The last axis of a robot's wrist is driven by a thin shaft that passes through the hollow reducer of the axis before it. This part carries that shaft's bearings and is fixed in the wrist.

1. Datum: floor of a round seat in the wrist, 34 mm across and 3 mm deep. The reducer's output face closes the seat, leaving a 26 mm opening.
2. Beyond it, the reducer's input shaft turns around the part at up to 2,960 rpm, with a 21 mm bore. They must not touch.
3. Two bearings, 8 × 16 × 5 mm: one from 4 to 9 mm beyond the datum, the other from 40 to 45 mm.
4. Between them the shaft has a 10 mm collar.
5. A belt pulls sideways on the shaft 54 mm beyond the datum, with up to 60 N at peak torque besides its tension.
6. Yearly need: 400.

There is little room: bearings of 16 mm inside, a spinning 21 mm bore outside. I make the tube 20 mm, which leaves 0.5 mm all round and a 2 mm wall over the bearings.

With walls this thin, stiffness decides the material. C45 steel has three times aluminium's stiffness. At the flange, the weakest section, the belt's 60 N at 51 mm gives 3,060 / 464 = 7 MPa, so strength isn't in question even with belt tension added.

The flange is 33.96 mm across and 3 mm thick. It fills the seat and is held there by the reducer's face, with bonding against turning.

The quill is 45 mm long. Each end is bored to 15.985 mm to grip its bearing, and the bore narrows to 14 mm between them. That makes a shoulder for each bearing and clears the shaft's collar by 2 mm. It is turned from bar and blackened.

The part in build123d (millimetres):

```python
"""Quill. The brief's datum, the floor of the seat, lies at z = 70, and z grows toward the belt."""

import math
from build123d import *

BACK, FRONT, FAR, NEAR, UP, DOWN = (Vector(v) for v in ((1, 0, 0), (-1, 0, 0), (0, 1, 0), (0, -1, 0), (0, 0, 1), (0, 0, -1)))
PLAY = 0.04  # off the shaft of a pilot


def facing(point, way):
    """The plane through point that looks along way."""
    way = Vector(way).normalized()
    across = FAR if abs(way.X) > 0.99 else (BACK - way * way.X).normalized()
    return Plane(Vector(point), x_dir=across, z_dir=way)


def seat(point, way, turn=0):
    """The place of a piece whose z axis stands on point along way."""
    return facing(point, way).location * Rot(0, 0, turn)


def chamfered(profile):
    """The points of a profile of (r, z) or (r, z, chamfer)."""
    points = []
    for before, here, after in zip(profile[-1:] + profile[:-1], profile, profile[1:] + profile[:1]):
        for other in (before, after) if len(here) > 2 else (None,):
            f = here[2] / math.dist(here[:2], other[:2]) if other else 0
            points.append(tuple(here[k] + f * (other[k] - here[k]) if other else here[k] for k in (0, 1)))
    return points


def turned(profile, point=(0, 0, 0), way=UP):
    """That profile revolved about an axis through point along way."""
    section = Face(Wire.make_polygon([(r, 0, z) for r, z in chamfered(profile)]))
    return Solid.revolve(section, 360, Axis.Z).moved(seat(point, way))


TIGHT = 0.03  # the bearing seats are N7, drawn half of this under the bearing's 16 mm
J5_OUTPUT_Y = 73
QUILL_FLANGE = 34
QUILL_Y = 70
QUILL_END, QUILL_D, CROSS_BEARING, CROSS_BEARING_Y = 115, 20, (8, 16, 5), 74
CROSS_COLLAR = (CROSS_BEARING_Y + CROSS_BEARING[2], QUILL_END - CROSS_BEARING[2])
QUILL_SEAT = (CROSS_BEARING[1] - TIGHT / 2) / 2
QUILL = [(QUILL_SEAT, QUILL_Y, 0.4), (QUILL_FLANGE / 2 - PLAY / 2, QUILL_Y, 0.4), (QUILL_FLANGE / 2 - PLAY / 2, J5_OUTPUT_Y), (QUILL_D / 2, J5_OUTPUT_Y), (QUILL_D / 2, QUILL_END, 0.4), (QUILL_SEAT, QUILL_END, 0.3), (QUILL_SEAT, CROSS_COLLAR[1]), (7, CROSS_COLLAR[1]), (7, CROSS_COLLAR[0]), (QUILL_SEAT, CROSS_COLLAR[0])]
profile = QUILL
cuts = ()
less = ()

with BuildPart() as piece:
    add(turned(profile))
    for solids in [*(cut.solids() for cut in cuts), *([less] if less else [])]:
        add(solids, mode=Mode.SUBTRACT)

result = piece.part
```
